An 8 kg battery slides backward onto its connector in a mobile robot, and this piece must hold it there yet come off from below for a battery change. Measured forward from the battery's front face, up from the floor plate and sideways from the middle, it backs a 120 × 30 × 8 mm foam pad that is squeezed to 6 mm and centred 25 mm up; M5 screws rise through the 3 mm floor plate at 18.5 mm, ±50 mm. A cover's flange starts at 28 mm and the battery's handle hangs above 65 mm, while braking on a ramp pushes forward with about 20 N; the space is dry, and 500 a year are needed.

The screws come from below and the push comes from behind, so an angle does the job: a foot on the floor and an upright behind the foam. I laser cut it from 1.9 mm steel, make one bend, tumble it and zinc it.

The upright's rear face stands 6 mm from the battery, which gives the foam its 2 mm squeeze. It is 130 mm wide and 42 mm high, so it backs the whole pad, whose top is at 40 mm, and stays under the handle. The foot is 21 mm deep and ends 1 mm short of the cover's flange.

Two holes in the foot take M5 press nuts, so nobody has to hold a nut inside. The squeezed foam presses on the upright all the time: at about 35 kPa, usual for a medium sponge rubber squeezed by a quarter, that is 120 × 30 × 0.035 = 126 N. With the 20 N of braking on top, acting about 23 mm above the foot, the bend sees at most 146 × 23 / 78 = 43 MPa, and soft sheet steel bears 140 MPa. Stiffness and a seat for the nuts set the thickness, not strength.

The part in OpenSCAD (millimetres):

```openscad
/*
Battery keeper.

x is forward, y to the left, z up; the origin lies on the ground midway between the robot's drive wheels.
The battery's front face is at x = 210, and the top of the floor plate at z = 98.04.
*/

$fn = 96;

T_DECK = 1.9;
T_BASE = 3.04;
BEND_R = 1.5;
CLINCH_M5 = 6.4;  // holes for self-clinching nuts
BASE_Z = 95;  // underside of the floor plate
BASE_TOP = BASE_Z + T_BASE;
BRIDGE_HALF_L = 106;
BATTERY = [316, 140, 90];
BATTERY_FRONT = BATTERY[0] - BRIDGE_HALF_L;
KEEPER_X = BATTERY_FRONT + 6;
KEEPER = [21, 130, 42];
KEEPER_SCREW = [12.5, 50];
SIDES = [1, -1];  // left, right

KEEPER_SCREWS = [for (side = SIDES) [KEEPER_X + KEEPER_SCREW[0], side * KEEPER_SCREW[1], BASE_Z]];

function arc(centre, r, from, to, steps = $fn / 4) =
    [for (i = [0:steps]) let (a = from + (to - from) * i / steps) centre + r * [cos(a), sin(a)]];

// An angle of bent sheet seen along its bend, with its sharp outer corner at the origin.
module bent_section(foot, tall, t, radius = BEND_R) {
    centre = [radius + t, radius + t];
    polygon(concat(
        [[0, tall]],
        arc(centre, radius + t, 180, 270),
        [[foot, 0], [foot, t]],
        arc(centre, radius, 270, 180),
        [[t, tall]]
    ));
}

// Holes through whatever lies within reach of each place.
module pierce(places, d, reach = 8) {
    for (place = places)
        translate(place)
            cylinder(d = d, h = 2 * reach, center = true);
}

module keeper() {
    foot = KEEPER[0];
    width = KEEPER[1];
    tall = KEEPER[2];
    difference() {
        translate([KEEPER_X, 0, BASE_TOP])
            rotate([90, 0, 0])
                linear_extrude(height = width, center = true)
                    bent_section(foot, tall, T_DECK);
        pierce(KEEPER_SCREWS, CLINCH_M5);
    }
}

keeper();
```
